- Carries one magnet of a disk drive's actuator motor and closes its magnetic circuit.
- Datum: the actuator's pivot, with +y toward the disks' axis at (0, 42.3).
- Magnet: an 86° arc from 10.5 to 27 mm radius, centred 48° below +x, with two poles side by side. Field in the gap: 0.8 T.
- An equal magnet opposite pulls with about 120 N. The moving coil has 0.4 mm of air.
- M2.5 screws into seats at (32.5, 9) and (−6, −26).
- Two posts with 2.94 mm ends at (30.8, −2.2) and (0.5, −34.0).
- The opposite magnet's yoke has its own two M2.5 screws, at (26.2, 2.9) and (10.5, −29.5).
- A latch block, 5.8 × 4.7 mm, is glued on near (36, −5).
- Keep clear of the actuator's hub, 6.7 mm radius, and of the disks, 35 mm radius.
- 1,000,000 a year, in clean air.

Flux sets the thickness. Each pole covers 232 mm², and at 0.8 T its flux must cross to the other pole through the yoke. Along the line between the poles the plate is about 35 mm wide. At 3 mm thick it carries 232 × 0.8/(35 × 3) = 1.8 T, just under what low-carbon steel takes. At 2 mm it would need 2.7 T and saturate.

So it is DC01, pierced and blanked, then nickel plated against rust. The 120 N pull bends it only about 0.02 mm over the 52 mm between its screws, small beside the coil's 0.4 mm.

All six holes are 3.1 mm, no smaller than the plate is thick, which spares the punches. Screws and posts use four of them; the other two lie over the opposite yoke's screws. Corners have 1.5 mm radii. The outline stays about 10 mm from the pivot and 40 mm from the disks' axis. Three half-sheared dimples stand 0.3 mm proud of the outer face.

CAD program (CadQuery, mm):

```python
"""Top yoke. The actuator's pivot stands at (0, 59); z = 0 is the outer face, and the magnet goes on the face at z = 3."""

import math

import cadquery as cq

PIVOT = (0, 59)
PARKED, SWING = -31, 34
FORK_W = 10.75
YOKE_T = 3
YOKE_HOLE = 3.1
STOP_D = 6.4
YOKE_SCREWS, BOTTOM_YOKE_SCREWS, YOKE_DIMPLES = [(32.5, 68), (-6, 33)], [(26.2, 61.9), (10.5, 29.5)], [(22, 55.5), (10, 38.5), (27, 32.5)]
TOP_YOKE = [(10.5, 57), (12.5, 63), (20, 64.5), (26, 68.5), (29.5, 73), (36, 72.8), (40, 64), (40, 37.5), (29, 23.5), (25, 27.5), (21, 26), (21, 20),
            (11, 20), (8.5, 23.5), (6, 20), (-5.5, 20), (-5.5, 27), (-9.8, 30), (-9.8, 41), (-6.5, 45), (2, 48.5), (7.5, 52)]


def about_pivot(point, angle):
    """Where a point of the actuator lies when that stands at this angle."""
    x, y = point
    c, s = math.cos(math.radians(angle)), math.sin(math.radians(angle))
    return (PIVOT[0] + x * c - y * s, PIVOT[1] + x * s + y * c)


STOPS = [about_pivot((27.5, FORK_W + STOP_D / 2), PARKED), about_pivot((31, -FORK_W - STOP_D / 2), PARKED - SWING)]

dimples = cq.Workplane("XY").pushPoints(YOKE_DIMPLES).circle(4 / 2).extrude(-0.3)

result = (
    cq.Workplane("XY")
    .polyline(TOP_YOKE)
    .close()
    .extrude(YOKE_T)
    .edges("|Z")
    .fillet(1.5)
    .faces(">Z")
    .workplane(origin=(0, 0, 0))
    .pushPoints([*YOKE_SCREWS, *STOPS, *BOTTOM_YOKE_SCREWS])
    .hole(YOKE_HOLE)
    .union(dimples)
    .cut(dimples.translate((0, 0, YOKE_T)))
)
```
